Two syringes lie in a lab pump's aluminium holder, and this part must trap their barrel flanges, up to 8 mm thick, against its end face: full vacuum pulls 245 N, and the design load is 334 N. Measured from that face (x), the centre plane (y) and the base (z), the holder is 50.5 mm long and 109 wide, with 2.5 mm corner chamfers and 90° vees at y ±28, roots at z 18.5; a 4 mm cross shaft at x 35, z 14.5, square under its head, pinches the part onto both sides under a 9.5 mm knob ring, and 4 mm side pins at x 8.5, z 27.6 stop it tipping. With the knob loose it slides 8 mm by hand, always clear of an 8 mm screw at y 0, z 12, of a 22 mm collar at y −47.5, z 12, which can be set as deep as x 22, and of bearing housings from y ±38.5 outward, up to z 21, their inner top edges chamfered 4 mm; 1,500 a year, wiped with ethanol.

The pull has to reach both sides of the holder without the flanges moving much, so this is one U of 3 mm steel, laser cut, bent and coated black. Aluminium of the same thickness would give three times as much; the give at 334 N is still to be tested.

The vee notches have their flanks 0.2 mm outside the holder's, so the plate stays off the barrels while the flanges catch on it. Outboard, the plate arches over the collar at 11.5 mm radius, and is the same on the other side. That leaves a neck of 6.5 mm beside each vee, where a square corner would leave 1.7 mm. A 12 mm notch clears the screw.

The side arms' lower edges rise from z 21.8, just above the bearing housings, to 23.8, then drop to pads 18.7 mm long that carry the knob's ring at both ends of the travel. The pads start at x 30.5 with the part shut and at x 22.5 with it fully open, 0.5 mm clear of a collar set at x 22. Pads from x 29.2 would carry the whole ring, but that collar would stop the part 0.8 mm short, and an 8 mm flange wouldn't go in. As it is, the ring overhangs them by only 0.25 mm, with the part shut. A round front end to the shaft's slot, at x 31.6, would leave a web of 1.1 mm ahead of it, too thin to laser cut well in 3 mm steel, so that end is cut square, at x 32.8: the shaft's square neck still fits, and the web is 2.3 mm. The slots are 4.3 mm wide. The shaft's slot ends the 8 mm travel; the pin's slot is long enough never to touch first. The 2.5 mm inside bends clear the holder's chamfers.

The model, in OpenSCAD:

```openscad
// Flange bracket.

$fn = 96;

NOTCH_Y = 36;
NOTCH_H = 23.5;
HOLDER_W = 109;
VEE_Y = 28;
VEE_Z = 18.5;
SLEEVE_TOP = 21;
BRACKET_T = 3;
BRACKET_R = 2.5;
BRACKET_Y = HOLDER_W / 2 + 0.15;
SLOT_W = 4.3;
SHAFT_D = 4;
NECK = SHAFT_D / 2 - sqrt(pow(SLOT_W, 2) - pow(SHAFT_D, 2)) / 2;  // the square neck needs the slot's round end this much further back
FLANGE_SHAFT = [35, 14.5];
FLANGE_OPEN = 8;
FLANGE_Z = [NOTCH_H + 0.3, 31.5];
PIN_AT = [8.5, 27.6];
STOP_D = 22;
eps = 0.01;  // overlap of the flat parts with the bends

function unit(v) = v / norm(v);

// The arc of radius r that rounds corner c between its neighbours p and n.
function arc(p, c, n, r) =
    let (u = unit(p - c), v = unit(n - c),
         half = acos(u * v) / 2,
         centre = c + unit(u + v) * r / sin(half),
         start = c + u * r / tan(half) - centre,
         a = atan2(start.y, start.x),
         sweep = 180 - 2 * half,
         turn = sign(cross(v, u)) * sweep,
         steps = ceil($fn * sweep / 360))
    [for (i = [0:steps]) centre + r * [cos(a + turn * i / steps), sin(a + turn * i / steps)]];

// A flat outline through corners [x, y] or [x, y, radius].
module rounded(corners) {
    n = len(corners);
    xy = [for (c = corners) [c.x, c.y]];
    polygon([for (i = [0:n - 1])
        each len(corners[i]) > 2
            ? arc(xy[(i + n - 1) % n], xy[i], xy[(i + 1) % n], corners[i][2])
            : [xy[i]]]);
}

// The same, from its half on the +x side.
module symmetric(half) {
    rounded(concat(half, [for (i = [len(half) - 1:-1:0])
        let (c = half[i]) len(c) > 2 ? [-c.x, c.y, c[2]] : [-c.x, c.y]]));
}

// In y and z: it arches closely over the stop collars, which leaves a broad neck under each vee.
module flange_plate() {
    y = BRACKET_Y - BRACKET_R;
    low = FLANGE_Z[0];
    top = FLANGE_Z[1];
    root = VEE_Z - 0.3;  // clear of the barrels
    symmetric([
        [6, 17.5, 2], [6, 3, 2], [NOTCH_Y, 3, 2], [NOTCH_Y, low, STOP_D / 2 + 0.5],
        [y + eps, low], [y + eps, top],
        [VEE_Y + top - root, top, 2], [VEE_Y, root, 1], [VEE_Y - top + root, top, 2]
    ]);
}

module slot(length) {
    hull()
        for (x = [-length / 2, length / 2])
            translate([x, 0]) circle(d = SLOT_W);
}

// In x and z: the arm to the shaft's slot is deepest beside the guide pin's slot, where the pull bends it most.
module flange_tabs() {
    low = FLANGE_Z[0];
    top = FLANGE_Z[1];
    x = FLANGE_SHAFT.x;
    z = FLANGE_SHAFT.y;
    near = x - 4.5;  // with the part open, 0.5 clear of a collar set at x 22
    far = x + FLANGE_OPEN + NECK + 5;
    difference() {
        rounded([
            [BRACKET_R - eps, low], [BRACKET_R, low], [2 * BRACKET_R, SLEEVE_TOP + 0.8, 2],
            [near, low, 1.5], [near, z - 6, 3], [far, z - 6, 3], [far, top, 3],
            [BRACKET_R - eps, top]
        ]);
        translate(PIN_AT + [FLANGE_OPEN / 2, 0])
            slot(FLANGE_OPEN + 2 * 0.3);
        hull() {  // the shaft's slot, square in front to leave a broader web
            translate([x - SHAFT_D / 2 - 0.2, z - SLOT_W / 2]) square([1, SLOT_W]);
            translate([x + FLANGE_OPEN + NECK, z]) circle(d = SLOT_W);
        }
    }
}

// One tab with the bend that joins it to the plate.
module side() {
    translate([0, BRACKET_Y + BRACKET_T, 0])
        rotate([90, 0, 0])
            linear_extrude(BRACKET_T) flange_tabs();
    translate([BRACKET_R, BRACKET_Y - BRACKET_R, 0])
        rotate([0, 0, 90])
            rotate_extrude(angle = 90)
                translate([BRACKET_R, FLANGE_Z[0]])
                    square([BRACKET_T, FLANGE_Z[1] - FLANGE_Z[0]]);
}

union() {
    side();
    mirror([0, 1, 0]) side();
    translate([-BRACKET_T, 0, 0])
        rotate([90, 0, 90])
            linear_extrude(BRACKET_T) flange_plate();
}
```
